A sheet guard hangs below a belt drive, and three posts carry it from the motor's plate. They stand inside the belt's loop, so they must be slim: at most 30 mm across.

Take the motor plate's underside as datum. The plate is 12.7 mm thick aluminium, tapped M6 right through. The guard's floor lies 80.3 mm below; it is 1.9 mm sheet with 6.6 mm holes, and M6 × 12 screws come up through it from underneath.

The three posts stand close together: one in front, and two 34 mm behind it. The guard reaches 340 mm forward of the front post. If somebody leans on that end with 100 N, the front post is pulled with about 1100 N. The air is dry and at room temperature. A fitter must be able to tighten each post with a spanner. Quantity: 30 a year.

The post is a spacer with a thread at each end. I turn it from 15.875 mm 304L bar, well inside the 30 mm allowed, and leave the outside as drawn. The shoulder-to-foot length is 80.3 mm, which sets the guard's height by itself.

At the top an M6 stud 11 mm long enters the 12.7 mm plate without coming out above. The weakest section is the thread's relief, 4.5 mm across: 1100 N / 15.9 mm² = 69 MPa, which 304L carries easily. At the foot, the M6 × 12 screw reaches 10 mm in after passing the sheet. The hole is 18.6 mm deep, so the tap has room to run out.

Two flats 16 mm long are milled at mid-length, 14 mm apart, for the spanner. The bar needs no paint or plating that could flake onto the belt.

The model, in OpenSCAD:

```openscad
// Guard post. Its foot stands on z = 0 and the stud points up; the motor plate's underside, the brief's datum, is at z = length.

$fn = 96;

PLATE = 12.7;
MOTOR_Z = 935;
GUARD_Z = 842;
STANDOFF_DEPTH = 3.1;  // of the tapped hole in a post, in diameters

d = 15.875;
length = MOTOR_Z - PLATE - GUARD_Z;
size = 6;
pitch = 1;
stud = 11;
eps = 0.01;

// Revolves (diameter, z) points about z.
module turned(profile) {
    rotate_extrude()
        polygon([for (p = profile) [p[0] / 2, p[1]]]);
}

// (diameter, z) points of a threaded stud on a shoulder at z: relief, thread and chamfer.
function stud_profile(size, pitch, z, length, wide = 1.6) =
    let (root = size - 1.5 * pitch, relief = wide * pitch, edge = 0.1 * size)
    [
        [root, z],
        [root, z + relief],
        [size, z + relief],
        [size, z + length - edge],
        [0.8 * size, z + length],
        [0, z + length]
    ];

difference() {
    turned(concat([[0, 0], [d, 0], [d, length]], stud_profile(size, pitch, length, stud)));

    translate([0, 0, -eps])
        cylinder(d = size, h = STANDOFF_DEPTH * size + eps);

    for (a = [0, 180])  // for a spanner
        rotate([0, 0, a])
            translate([round(0.43 * d), -d, length / 2 - 8])
                cube([d, 2 * d, 16]);
}
```
